One side of a robot's arm is an aluminium plate with weight-saving pockets and screw heads on its outside. They would fill with sewage and grit; this part closes them.

From the arm's pivot, x along the arm and z across it:
- The plate is 56 high with round ends, centred on x 0 and x 224.
- Pockets lie between x 16 and 180 and reach z ±17.
- Two of the screw heads, flush and 6.7 across, lie between pocket and edge, at x 45.8 and 67.7, z 22.
- M3 threads, 7 deep: x 26, 80, 134 and 188 at z ±23, and one at x -23, z 0.
- A steel rubbing guard, 3 mm thick, covers the tip from x 198 on. Nothing may stand out beyond it.
- The joint is closed with a sealant that can be parted.
- The arm scrapes along pipe walls.
- 40 a year.

The steel guard at the tip takes the hard rubbing, so this cover can be thin as long as it stays below 3 mm. I take 2 mm: it lies 1 mm under the guard and still holds a countersink for M3, which is 1.7 deep. Domed heads would stand out and be scraped off.

It is laser-cut from 6061 sheet, the same family of metal as the arm, so the two don't corrode each other. The countersinks are made in a jig.

The outline follows the arm 0.3 mm inside its edge, so the cover's rim doesn't catch on pipe joints. It ends square at x 197.7, 0.3 mm short of the guard. Nine screws press it onto the sealant, in pairs 54 mm apart. The rim between pocket and edge is 11 mm wide, enough for a continuous bead inside the cover's screws. Only at the arm's two screw heads in this rim does the bead swing out and pass outside them, on the 2.3 mm left to the cover's edge, so that they are sealed in too.

The model, in OpenSCAD:

```openscad
// Far arm cover.

$fn = 96;

ARM_R = 28;
ARM_Y = 33;
ARM_T = 15;
RIM_R = 24;
GUARD_X = 198;
FAR_GUARD_Y = 46;
M3_CLEAR = 3.4;
eps = 0.01;

SIDES = [-1, 1];
// Screw places in x and z
FAR_COVER_SCREWS = [
    for (k = [0:3], s = SIDES) [26 + 54 * k, s * (RIM_R - 1)],
    [1 - RIM_R, 0]
];

thick = ARM_Y + ARM_T - FAR_GUARD_Y;

// Sketch in x and z; extrudes toward -y.
module at_y(y) {
    translate([0, y, 0]) rotate([90, 0, 0]) children();
}

module cover_outline() {
    radius = ARM_R - 0.3;
    circle(radius);
    translate([0, -radius]) square([GUARD_X - 0.3, 2 * radius]);
}

module countersunk(d, clear, grip) {
    head = 2.24 * d;
    rotate_extrude()
        polygon([
            [0, -eps],
            [clear / 2, -eps],
            [clear / 2, grip - (head - clear) / 2],
            [head / 2 + eps, grip + eps],
            [0, grip + eps]
        ]);
}

at_y(-FAR_GUARD_Y)
    difference() {
        linear_extrude(thick) cover_outline();
        for (p = FAR_COVER_SCREWS)
            translate(p) countersunk(3, M3_CLEAR, thick);
    }
```
